- Lower half of a quadcopter's slide-in battery case; it also locks the pack in its bay.
- Datum: the tray's underside, at the pack's nose, on the centreline; y toward the tail, z up.
- Bay: 27.6 mm wide, end wall at y = -0.1, sides as far as y = 81. Its floor is 1.4 mm thick, top at z = -0.5, with an opening 14 mm wide from y = 69.3 to 74.7. Behind y = 78.5 the underside is open to a thumb. Two runners on the floor, top at z = -0.05, carry the tray.
- Lid: meets the tray at z = 13 and is joined for good. Its rib, at z = 4.8, limits anything that lifts near the tail.
- Cells: two, 24 x 60 x 9.6 mm, stacked, from y = 12.8.
- Circuit board: 23.6 x 23.2 x 1 mm, upright, front face at y = 7.7. Its 11.9 x 5 mm charging socket faces the nose at z = 13.
- Release force under 8 N, without tools. The pack weighs about 60 g.
- Hard landings, 0 to 40 °C.
- 60,000 a year.

The latch has to bend at every battery change and should add no pieces, so tray and latch are one ABS moulding with 1.2 mm walls, 27 x 87 mm.

The latch is a tongue cut free of the floor, 27.4 mm long, 13 mm wide and 1.7 mm thick. Its barb reaches 1.2 mm into the bay's floor and has a ramp, so the pack clicks in by itself. Lifting the barb clear takes about 2.2 mm at the thumb pad. At 2.25 N/mm that is 4.9 N, and the root strains by about 0.9 %. The pad is ribbed and stands below the floor, behind the bay's opening.

The cells rest on two ribs that hold them 1.9 mm above the tongue; on the floor they would block it. Walls stop them fore and aft with 0.2 mm play, and slots hold the circuit board upright.

Four tabs stand 1.5 mm above the rim and line the lid up for welding.

The part in CadQuery (millimetres):

```python
"""Battery tray. The origin is the quadcopter's: the datum at the tray's underside and nose lies at y = -19, z = 16.2."""

import math
import cadquery as cq

WALL, SHELL = 1.2, 1.4  # of small pieces and of the bay's floor
RIB = 1.0
DRAFT = 1.0  # degrees
RIB_DRAFT = 0.6  # degrees
GLUE_GAP = 0.05
KEEL_Z = 14.3
FLOOR_Z = KEEL_Z + SHELL
PACK_W, PACK_L, PACK_H, PACK_Y = 27, 87, 26, -19
PACK_Z = FLOOR_Z + 0.5
PACK_SEAM = PACK_Z + PACK_H / 2
PACK_WALL = 1.2
PACK_KEY = (1, 1.6)  # a flange along the lid: upside down, it butts on the bay's sides
GRIP_Y = (62.6, 64.9)
GRIP_H = 14
CELL, CELL_Y, CELL_Z = (24, 60, 9.6), -6.2, PACK_Z + 3.6
CELL_PLAY = 0.2  # to the walls before and behind the cells
LATCH_W = 13
LATCH_T = 1.7
LATCH_Y = (38, 65.4)
LATCH_CATCH = 55.3
LATCH_BARB = 1.7
THUMB_PAD = (12, 4.6, 2.2)
GUARD_Y = (-11.3, -10.3)
GUARD_W = 23.6
CHARGE_SOCKET = (11.9, 5, 6.6)  # JST PH, 4 poles, for the USB charging lead


def tan(degrees):
    return math.tan(math.radians(degrees))


def slab(x0, x1, y0, y1, z0, z1, draft=0.0):
    """A block that has these sizes at z1 and grows toward z0 by its draft."""
    g = abs(z1 - z0) * tan(draft)
    base = cq.Workplane("XY", origin=((x0 + x1) / 2, (y0 + y1) / 2, z0))
    if not draft:
        return base.rect(x1 - x0, y1 - y0).extrude(z1 - z0)
    return (
        base.rect(x1 - x0 + 2 * g, y1 - y0 + 2 * g)
        .workplane(offset=z1 - z0)
        .rect(x1 - x0, y1 - y0)
        .loft(ruled=True)
    )


def both_sides(shape):
    return shape.mirror("YZ", union=True)


def pack_half(inset):
    end = PACK_Z + inset
    start = PACK_SEAM + bool(inset)

    def level(z, less=0.0):
        lean = inset + less + (PACK_SEAM - z) * tan(RIB_DRAFT)
        return (
            cq.Sketch()
            .rect(PACK_W - 2 * lean, PACK_L - 2 * lean)
            .vertices()
            .fillet(2 - inset - less / 2)
            .moved(cq.Location((0, PACK_Y + PACK_L / 2, z)))
        )

    edge = 0.6 - inset / 4
    return cq.Workplane("XY").placeSketch(level(start), level(end + edge), level(end, edge)).loft(ruled=True)


def charge_opening():
    """In the pack's nose, where the bay covers it in flight."""
    return (
        cq.Workplane("XZ", origin=(0, PACK_Y - 1, PACK_SEAM))
        .rect(CHARGE_SOCKET[0] + 0.4, CHARGE_SOCKET[1] + 0.4)
        .extrude(-PACK_WALL - 1.3)
    )


def pack_walls():
    """Inside, the stops of board and cells and the wall between plus and minus tabs; outside, the grip."""
    inner, root, rim = PACK_W / 2 - PACK_WALL + 0.2, PACK_Z + PACK_WALL - 0.3, PACK_SEAM - 0.1
    board, front, rear = GUARD_Y[1] + 0.15, CELL_Y - CELL_PLAY, CELL_Y + CELL[1] + CELL_PLAY
    walls = [both_sides(slab(GUARD_W / 2 - 1.4, inner, y, y + RIB, root, rim, RIB_DRAFT)) for y in (board, front - RIB)]
    walls.append(slab(-RIB / 2, RIB / 2, board, front, root, rim, RIB_DRAFT))
    walls.append(slab(-inner, inner, front - RIB, front, root, PACK_SEAM - 6.8, RIB_DRAFT))
    walls.append(both_sides(slab(LATCH_W / 2 + 1.3, inner, rear + 0.1, rear + 0.1 + RIB, root, rim, RIB_DRAFT)))
    for y in GRIP_Y:
        grip = slab(PACK_W / 2 - 0.6, PACK_W / 2 + PACK_KEY[0] - 0.1, y, y + RIB, PACK_SEAM, PACK_SEAM - GRIP_H / 2, RIB_DRAFT)
        walls.append(both_sides(grip))
    return walls


def thumb_pad(inset=0.0):
    width, length, height = THUMB_PAD
    return slab(
        inset - width / 2,
        width / 2 - inset,
        LATCH_Y[1] - length + inset,
        LATCH_Y[1] - 0.1 - inset,
        PACK_Z + (LATCH_T + 0.2 if inset else 0.3),
        PACK_Z - height + inset,
        DRAFT,
    )


floor, inner, tongue = PACK_Z + PACK_WALL, PACK_W / 2 - PACK_WALL, LATCH_W / 2
tray = pack_half(0).cut(pack_half(PACK_WALL))
for wall in pack_walls():
    tray = tray.union(wall)

# ribs under the cells, and tabs that line the lid up; the front pair closes the board's slots
tray = tray.union(both_sides(slab(8, 8 + WALL, CELL_Y - 0.6, CELL_Y + CELL[1] + 0.6, floor - 0.3, CELL_Z - GLUE_GAP)))
for y in (GUARD_Y[0] - 4.25, LATCH_Y[1] - 6):
    tray = tray.union(both_sides(slab(inner - 1.18, inner - 0.05, y, y + 4, PACK_SEAM - 3, PACK_SEAM + 1.5, RIB_DRAFT)))
    tray = tray.union(both_sides(slab(inner - 1.24, inner + 0.3, y - 0.1, y + 4.1, floor - 0.3, PACK_SEAM - 0.2, 0.55)))

# the latch: a tongue with a barb, and a ribbed thumb pad that stands below the bay's floor
tray = tray.union(slab(-8.5, 8.5, LATCH_Y[0] - 5, LATCH_Y[0] + 0.5, floor - 0.3, PACK_Z + LATCH_T))
tray = tray.union(slab(-tongue, tongue, LATCH_Y[0], LATCH_Y[1], floor - 0.3, PACK_Z + LATCH_T))
slot = (
    cq.Workplane("XY", origin=(0, 0, PACK_Z - 0.1))
    .polyline(
        [
            (-tongue - 1, LATCH_Y[0]),
            (-tongue, LATCH_Y[0]),
            (-tongue, LATCH_Y[1]),
            (tongue, LATCH_Y[1]),
            (tongue, LATCH_Y[0]),
            (tongue + 1, LATCH_Y[0]),
            (tongue + 1, LATCH_Y[1] + 1),
            (-tongue - 1, LATCH_Y[1] + 1),
        ]
    )
    .close()
    .extrude(LATCH_T + 0.2)
)
tray = tray.cut(slot).union(thumb_pad())
barb_and_ribs = (
    cq.Workplane("YZ", origin=(0.8 - tongue, 0, 0))
    .polyline(
        [
            (LATCH_CATCH - 4, PACK_Z),
            (LATCH_CATCH - 0.6, PACK_Z - LATCH_BARB),
            (LATCH_CATCH, PACK_Z - LATCH_BARB),
            (LATCH_CATCH, PACK_Z),
        ]
    )
    .close()
    .pushPoints([(LATCH_Y[1] - 0.8 - 1.55 * k, PACK_Z - THUMB_PAD[2] + 0.1) for k in range(3)])
    .circle(0.5)
    .extrude(2 * (tongue - 0.8))
)
tray = tray.union(barb_and_ribs).cut(thumb_pad(PACK_WALL)).cut(charge_opening())

result = tray
```
